Base plate of an indoor robot; 100 a year. Origin on the robot's axis, y rearwards, mm.
- Castors, 65 tall, at (±70, ±209): four M6 each, at ±21, ±16.
- Wheels 200 × 45 at x ±220, on arms at x ±186 to ±191, axle 100 above the floor. Gearheads 80 square, x 128 to 186; motors 76 round, x 88 to 128, with ends 56 round that reach in to x 54; all centred 115 high. All drop 10, rise 3.
- Screwed from below: mast M5 (±14.5, ±14.5); posts M6 (±75, −56), (±118, 106); pivots M6 (±174.75, −135 ±12); spring posts M5 (±150, 70).
- Screwed from above: battery M5 (±106, −108); units M4 (±11 and ±97, 126), (±16 and ±80, 181), (−135, −76 and −140); rim blocks M4 (±262, ±16).
- Six sensor holders at 0°, ±41°, ±139°, 180° from the front: M4 at radius 258, ±20 across. Between each pair a 10 mm sensor passes, outside radius 255; its seat, outside radius 265, reaches 13 to one side.
- Surrounding skirt: inside radius 286.
- Bending across the axle line: 60 N m.

The plate ties castors, axle and mast together, so it must be stiff and its holes must agree. I cut it by laser from 8 mm S235 steel, then drill, tap and powder coat it. The 8 mm gives M6 threads enough depth for the castors without nuts.

- Outline: a disc of radius 278, which leaves 8 mm to the skirt.
- One stepped opening on each side clears wheel, arm, gearhead and motor. It narrows towards the middle and leaves a web 168 mm wide at the axle line, over which the motors' thinner ends pass. Less two 5.5 mm mast holes, 60 N m on 157 × 8²/6 = 1,675 mm³ gives 36 MPa, even without the outer strips.
- Outside each wheel a strip of rim stays, at least 10 mm wide, to carry the rim blocks.
- Six notches, 28 mm deep and 20 wide at their inner end, let the sensors and their leads pass. They flare towards the rim, which clears the seats.
- Parts on top that are screwed from below get clearance holes; the castors and the parts screwed from above get threads.

CAD program (CadQuery, mm):

```python
"""Chassis plate, built with z = 0 at its underside, which lies 65 above the floor."""

import math

import cadquery as cq

BOTH = (1, -1)
SONAR_ANGLE = 41
BAND_FOOT_BOLTS = [(262, -16), (262, 16)]
CLEAR = {2: 2.4, 2.5: 2.9, 3: 3.4, 4: 4.5, 5: 5.5, 6: 6.6}
PLATE_R, PLATE_T = 278, 8
WHEEL_D, WHEEL_WIDTH, TRACK = 200, 45, 440
MOTOR_FACE = 186
MOTOR_SQUARE = 80
PIVOT_Y = -135
BEAM_Y = 70
PIVOT_FLANGE = (18, 1)
PIVOT_PLAY = 0.25
PIVOT_BLOCK = (20, 40, 40)
PIVOT_BOLT_Y = 12
SPRING_POSTS = [(i * 150, BEAM_Y) for i in BOTH]
CASTOR_BOLTS = (21, 16)
CASTOR_AT = (70, 209)
BATTERY_Y = -108
STRAP_X = 106
DRIVER_AT, DRIVER_PITCH = [(54, 126), (-54, 126)], 86
CONVERTER_AT, CONTACTOR_AT, FUSE_AT, UNIT_PITCH = (48, 181), (-48, 181), (-135, BATTERY_Y), 64
HOLDER_SCREW_R, HOLDER_SCREW_X = 258, 20
COLUMN_BOLTS = 14.5
POSTS = [(75, -56), (-75, -56), (118, 106), (-118, 106)]


def four(x, y):
    return [(i * x, j * y) for i in BOTH for j in BOTH]


def within(centres, points):
    """The points, repeated about each centre."""
    return [(cx + x, cy + y) for cx, cy in centres for x, y in points]


def turned(angles, points):
    """The points, turned about the plate's axis by each angle."""
    turns = [(math.cos(math.radians(a)), math.sin(math.radians(a))) for a in angles]
    return [(x * c - y * s, x * s + y * c) for c, s in turns for x, y in points]


def outline(*corners):
    """A sketch through corners (x, y), or (x, y, radius) where they are round."""
    sketch = cq.Sketch().polygon([c[:2] for c in (*corners, corners[0])])
    for x, y, *radius in corners:
        if radius:
            corner = cq.selectors.NearestToPointSelector((x, y, 0))
            sketch = sketch.reset().vertices(corner).fillet(radius[0])
    return sketch.reset()


SIDES = [0, 180]  # left, right
PIVOT_BLOCKS = [(i * (MOTOR_FACE - PIVOT_FLANGE[1] - PIVOT_PLAY - PIVOT_BLOCK[0] / 2), PIVOT_Y) for i in BOTH]
PIVOT_BOLTS = [(0, j * PIVOT_BOLT_Y) for j in BOTH]
SONAR_HOLDERS = [-SONAR_ANGLE, SONAR_ANGLE, 180 - SONAR_ANGLE, 180 + SONAR_ANGLE]
HOLDERS = SONAR_HOLDERS + SIDES  # the last two stand in the middle, before and behind
HOLDER_FEET = [(i * HOLDER_SCREW_X, -HOLDER_SCREW_R) for i in BOTH]
HOLDER_BOLTS = turned(HOLDERS, HOLDER_FEET)
PIVOT_BLOCK_SCREWS = within(PIVOT_BLOCKS, PIVOT_BOLTS)
BAND_FOOT_SCREWS = turned(SIDES, BAND_FOOT_BOLTS)
CASTOR_SCREWS = within(four(*CASTOR_AT), four(*CASTOR_BOLTS))
STRAP_SCREWS = [(i * STRAP_X, BATTERY_Y) for i in BOTH]
UNIT_SCREWS = (
    within(DRIVER_AT, [(i * DRIVER_PITCH / 2, 0) for i in BOTH])
    + within([CONVERTER_AT, CONTACTOR_AT], [(i * UNIT_PITCH / 2, 0) for i in BOTH])
    + within([FUSE_AT], [(0, i * UNIT_PITCH / 2) for i in BOTH])
)

wheel_out, wheel_half, arm_in, gearhead_half = (TRACK + WHEEL_WIDTH) / 2 + 5, WHEEL_D / 2 + 3, MOTOR_FACE - 3, MOTOR_SQUARE / 2 + 7
half = [(wheel_out, wheel_half, 12), (arm_in, wheel_half, 6), (arm_in, gearhead_half, 4), (MOTOR_FACE - 62, gearhead_half, 4), (MOTOR_FACE - 62, 25, 4), (MOTOR_FACE - 102, 25, 6)]
opening = outline(*half, *((x, -y, r) for x, y, r in half[::-1]))  # round wheel, arm, gearhead and motor
mouth = [(40, -PLATE_R - 10), (10, 20 - PLATE_R, 5), (10, 28 - PLATE_R, 4)]
notch = outline(*mouth, *((-x, *rest) for x, *rest in mouth[::-1]))  # for a drop sensor and its lead

plate = cq.Workplane("XY").circle(PLATE_R).extrude(PLATE_T)
for sketch, angles in ((opening, SIDES), (notch, HOLDERS)):
    cutter = cq.Workplane("XY").placeSketch(sketch).extrude(PLATE_T)
    for angle in angles:
        plate = plate.cut(cutter.rotate((0, 0, 0), (0, 0, 1), angle))

result = (
    plate.faces(">Z")
    .workplane(origin=(0, 0, 0))
    .pushPoints(four(COLUMN_BOLTS, COLUMN_BOLTS) + SPRING_POSTS)
    .hole(CLEAR[5])
    .pushPoints(POSTS + PIVOT_BLOCK_SCREWS)
    .hole(CLEAR[6])
    .pushPoints(CASTOR_SCREWS)
    .hole(6)
    .pushPoints(STRAP_SCREWS)
    .hole(5)
    .pushPoints(UNIT_SCREWS + HOLDER_BOLTS + BAND_FOOT_SCREWS)
    .hole(4)
)
```
